- Drives a rubber track belt; 40 wanted a year, with no mould.
- Datum: the track's middle plane, z outboard, in mm.
- Belt: 60 pitch, 12 thick, cords at mid-thickness. Windows down the middle are 26 wide and 36 long. Two rows of guide horns, 18 high, stand at z ±14 to ±25; the belt's corded bands lie outboard of them.
- Eleven pitches a turn.
- Hub: 42 diameter, with an 88 flange behind z 0 and an end plate, 54 across, from z 16.5. Four drive screws with 10 shoulders, 16 long, stand on a 72 circle.
- A shaft housing, 64 across, reaches to z −30.
- Road wheels come within 107 of the axis, at z ±27 to ±47.
- Torque: 130 N m at peak, 100 rpm.
- With the drive screws out it must turn freely on the hub, for towing.
- Grit and water, no grease.

It has to run dry against rubber, and turn on a steel hub when towed, so I choose nylon. At 40 a year it is turned from cast stock, then the teeth and screw holes are milled.

Eleven pitches of 60 mm put the cords on a 210 mm circle, so the belt's inner face needs drums of 198 mm. Two drums, at z 27 to 42 on each side, carry the corded bands. Between them and the toothed disc the grooves go down to 156 mm, which clears the horns by 3 mm.

The teeth are 22 mm wide in 26 mm windows. If one tooth took all 1,238 N at its tip, its root would see about 8 MPa.

A 16 mm web fills the screws' shoulders. At 130 N m each screw presses with 903 N on 10 × 16 mm, or 5.6 MPa. The 42.2 mm bore turns on the hub once the screws are out. Inboard of the web a 140 mm hollow clears the shaft housing.

The part in CadQuery (millimetres):

```python
"""Sprocket. Two drums carry the track's corded bands, and teeth nearly as wide as its windows push on the cross bars.
For towing, its four screws are taken out from the side: it then runs free on the hub, behind the end plate."""

import math
import cadquery as cq


def sin(degrees):
    return math.sin(math.radians(degrees))


def cos(degrees):
    return math.cos(math.radians(degrees))


def around(circle, count, start=0):
    """Points of a bolt circle."""
    return [(circle / 2 * cos(start + 360 * k / count), circle / 2 * sin(start + 360 * k / count)) for k in range(count)]


LEAD = 0.5  # lead-in chamfer
TRACK_PITCH = 60
CARCASS = 12
SPROCKET_TEETH, SPROCKET_T, SPROCKET_TIP = 11, 22, 234
SPROCKET_ROOT = SPROCKET_TEETH * TRACK_PITCH / math.pi - CARCASS
WAIST_HALF = 27
RIM_T = 10
HUB_D = 42
SPROCKET_WEB, SPROCKET_PLAY, DRIVE_PIN_D = 16, 0.2, 10
DRUM_HALF, HORN_GROOVE, SPROCKET_HOLLOW, TOOTH_FOOT, TOOTH_TOP, TOOTH_FILLET = 42, 156, 140, 32, 12, 6.5
SPROCKET_SCREWS = around(72, 4, 45)


def half_section(*corners):
    """Half the section of a turned piece, from corners (diameter, z) or (diameter, z, chamfer)."""
    spots, points = [cq.Vector(c[0] / 2, c[1], 0) for c in corners], []
    for k, (spot, corner) in enumerate(zip(spots, corners)):
        neighbours = (spots[k - 1], spots[(k + 1) % len(spots)])
        points += [spot + (n - spot).normalized() * corner[2] for n in neighbours] if len(corner) > 2 else [spot]
    return cq.Workplane("XZ").polyline([(p.x, p.y) for p in points]).close()


def two_ended(end):
    """The corners of a turned piece whose ends are alike."""
    return [*end, *[(d, -z, *rest) for d, z, *rest in reversed(end)]]


def toothed_disc():
    root, tip = SPROCKET_ROOT / 2, SPROCKET_TIP / 2
    disc = cq.Workplane("XY").circle(root).extrude(SPROCKET_T / 2, both=True)
    tooth = (
        cq.Workplane("XY")
        .polyline([(root - 5, -TOOTH_FOOT / 2), (tip, -TOOTH_TOP / 2), (tip, TOOTH_TOP / 2), (root - 5, TOOTH_FOOT / 2)])
        .close()
        .extrude(SPROCKET_T / 2, both=True)
    )
    for k in range(SPROCKET_TEETH):
        disc = disc.union(tooth.rotate((0, 0, 0), (0, 0, 1), 360 * k / SPROCKET_TEETH))
    disc = disc.edges("|Z").filter(lambda e: math.hypot(e.Center().x, e.Center().y) < root + 1).fillet(TOOTH_FILLET)
    disc = disc.edges("|Z").filter(lambda e: math.hypot(e.Center().x, e.Center().y) > tip).fillet(5)
    return disc.rotate((0, 0, 0), (0, 0, 1), 180)


bore, dish, cheek = HUB_D + SPROCKET_PLAY, SPROCKET_ROOT - 2 * RIM_T, WAIST_HALF + 8
half = [(SPROCKET_HOLLOW, cheek), (dish, cheek, 2), (dish, DRUM_HALF), (SPROCKET_ROOT, DRUM_HALF, 1), (SPROCKET_ROOT, WAIST_HALF), (HORN_GROOVE, WAIST_HALF)]
drums = half_section(
    *two_ended(half), (SPROCKET_HOLLOW, 0), (bore, 0, 1), (bore, SPROCKET_WEB, LEAD), (SPROCKET_HOLLOW, SPROCKET_WEB)
).revolve(360, (0, 0, 0), (0, 1, 0))
screw_holes = cq.Workplane("XY").pushPoints(SPROCKET_SCREWS).circle((DRIVE_PIN_D + SPROCKET_PLAY) / 2).extrude(SPROCKET_WEB)

result = (
    toothed_disc()
    .faces(">Z")
    .workplane(origin=(0, 0, 0))
    .hole(SPROCKET_HOLLOW)
    .union(drums)
    .cut(screw_holes)
)
```
